A robot vacuum's sliding bumper must not come off when someone lifts the 2.2 kg machine by it. Design the left-hand retainer under its foot; a right-hand one shares the load, 11 N each.

Origin: body axis at the floor; −x is left, −y the nose.
- Bumper foot: z 21, outside radius 152 about y −1, from the nose to the left side near y 0. 2.2 x 6.5 mm screws from below, in 5 mm bosses, at (−34.3, −144.5), (−111.5, −97), (−148.1, −12).
- Chassis flange to hook under: z 21.5 to 24, edge 145.5 to 146.5 from the axis, as far back as y −22.
- The bumper moves 4 mm toward +y. Fixed parts then in the way: belly wall, radius 136; brush recess, radius 15.3 about (−90, −87.3); sensor rims 29 x 9 about (0, −136), lying along x, and about (−132.3, −37), turned 105°.

It sees knocks, floor dirt and 200,000 robots a year. Keep at least 15 mm above the floor.

The retainer is a flat arc, 2.5 mm thick, screwed under the bumper's foot. Its inner edge has a radius of 142.3 mm, so it reaches at least 3 mm under the flange, with 0.5 mm of air above it to slide.

With the bumper pushed in, that edge at the nose comes to 138.3 mm and still clears the belly wall by 2.3 mm. The brush recess and the two sensor rims stand farther out, so the arc has three rounded reliefs there. Between them enough of it stays under the flange to carry 11 N.

ABS, moulded, takes knocks and needs no slides for this shape. Screw heads sink 1.2 mm into the underside, which leaves 1.3 mm under each head and 5.2 mm of thread in the boss. The lower outer edge is rounded. Most of the underside is 18.5 mm above the floor; a short raised ramp near the nose comes down to 17 mm.

CAD program (build123d, mm):

```python
"""Left bumper strip."""

import functools
from build123d import *

DRAFT = 0.6
SMALL = (2.2, 1.75, 2.5, 5)
BUMPER_Y = -1
BUMPER_R = 152
BUMPER_Z = 21
BUMPER_END = ((120, -4.4), (160, 2.7))
STRIP_R, STRIP_Z = 142.3, 18.5
STRIP_SCREWS = [(34.3, -144.5), (111.5, -97), (148.1, -12)]


def rect(x0, x1, y0, y1, r=0):
    with BuildSketch() as sketch:
        with Locations(((x0 + x1) / 2, (y0 + y1) / 2)):
            RectangleRounded(abs(x1 - x0), abs(y1 - y0), r) if r else Rectangle(abs(x1 - x0), abs(y1 - y0))
    return sketch.sketch


def disc(d, *places):
    with BuildSketch() as sketch:
        with Locations(*(places or [(0, 0)])):
            Circle(d / 2)
    return sketch.sketch


def outline(corners):
    """A polygon; a third number rounds that corner."""
    points = [c[:2] for c in corners]
    area = sum(a[0] * b[1] - b[0] * a[1] for a, b in zip(points, points[1:] + points[:1]))
    with BuildSketch() as sketch:
        Polygon(*(points if area > 0 else points[::-1]), align=None)
        for x, y, r in (c for c in corners if len(c) > 2):
            fillet(sketch.vertices().sort_by_distance((x, y, 0))[0], r)
    return sketch.sketch


def symmetric(half):
    return outline([*half, *((-c[0], *c[1:]) for c in reversed(half))])


def prism(sketch, z0, z1, draft=DRAFT, mode=Mode.ADD):
    """An extrusion that has the sketch's size at z0 and narrows toward z1; a negative draft widens it."""
    solids = [Solid.extrude(face.moved(Pos(0, 0, z0)), (0, 0, z1 - z0)) for face in sketch.faces()]
    if draft:
        neutral = Plane((0, 0, z0), z_dir=(0, 0, z1 - z0))
        solids = [solid.draft([f for f in solid.faces() if abs(f.normal_at().Z) < 0.5], neutral, draft) for solid in solids]
    add(solids, mode=mode)


def pocket(sketch, z0, z1, draft=DRAFT):
    prism(sketch, z0, z1, draft, Mode.SUBTRACT)


def turned(profile, at=(0, 0), mode=Mode.ADD):
    """A profile of (radius, z), revolved about an upright axis."""
    plane = Plane((*at, 0), x_dir=(0, 1, 0), z_dir=(1, 0, 0))
    revolve(plane * outline(profile), Axis((*at, 0), (0, 0, 1)), mode=mode)


def holes(d, places, z0, z1):
    pocket(disc(d, *places), z0, z1, 0)


def bumper_half():
    return symmetric([*BUMPER_END, (BUMPER_END[1][0], -170)])


@functools.cache
def make_right_bumper_strip():
    """Runs under the chassis flange, with reliefs for the nose sensor, the brush and the side sensor."""
    reliefs = [outline([(-1, -130), (-1, -147), (13, -147, 6), (21, -139), (21, -130)]),
               outline([(84, -100), (87, -109.5), (98, -108, 9), (105.3, -99, 9), (105.8, -90)]),
               outline([(124, -60), (138, -56.3, 9), (148.2, -25.5, 9), (138.5, -14.5), (124, -14.5)])]
    with BuildPart() as ramp:
        turned([(STRIP_R + 0.2, STRIP_Z + 0.5), (STRIP_R + 0.4, STRIP_Z - 1.5), (STRIP_R + 1.6, STRIP_Z - 1.5), (STRIP_R + 4.6, STRIP_Z + 0.5)])
        prism(outline([(26, -139), (18, -150), (60, -150), (78, -124), (66, -122)]), STRIP_Z + 0.5, STRIP_Z - 2, 3, Mode.INTERSECT)
    with BuildPart() as strip:
        turned([(130, STRIP_Z), (BUMPER_R - 1.6, STRIP_Z, 2), (BUMPER_R - 0.1, BUMPER_Z - 0.8), (BUMPER_R, BUMPER_Z), (130, BUMPER_Z)], (0, BUMPER_Y))
        prism((bumper_half() & rect(0.1, 170, -170, 10)) - disc(2 * STRIP_R) - reliefs, BUMPER_Z, STRIP_Z, 1, Mode.INTERSECT)
        add(ramp.part)
        pocket(disc(4.6, *STRIP_SCREWS), STRIP_Z - 2, STRIP_Z + 1.2, 0)
        holes(SMALL[2], STRIP_SCREWS, STRIP_Z, BUMPER_Z)
    return strip.part


part = make_right_bumper_strip()
plane = Plane.YZ

with BuildPart() as image:
    add(part)
    mirror(about=plane, mode=Mode.REPLACE)

result = image.part
```
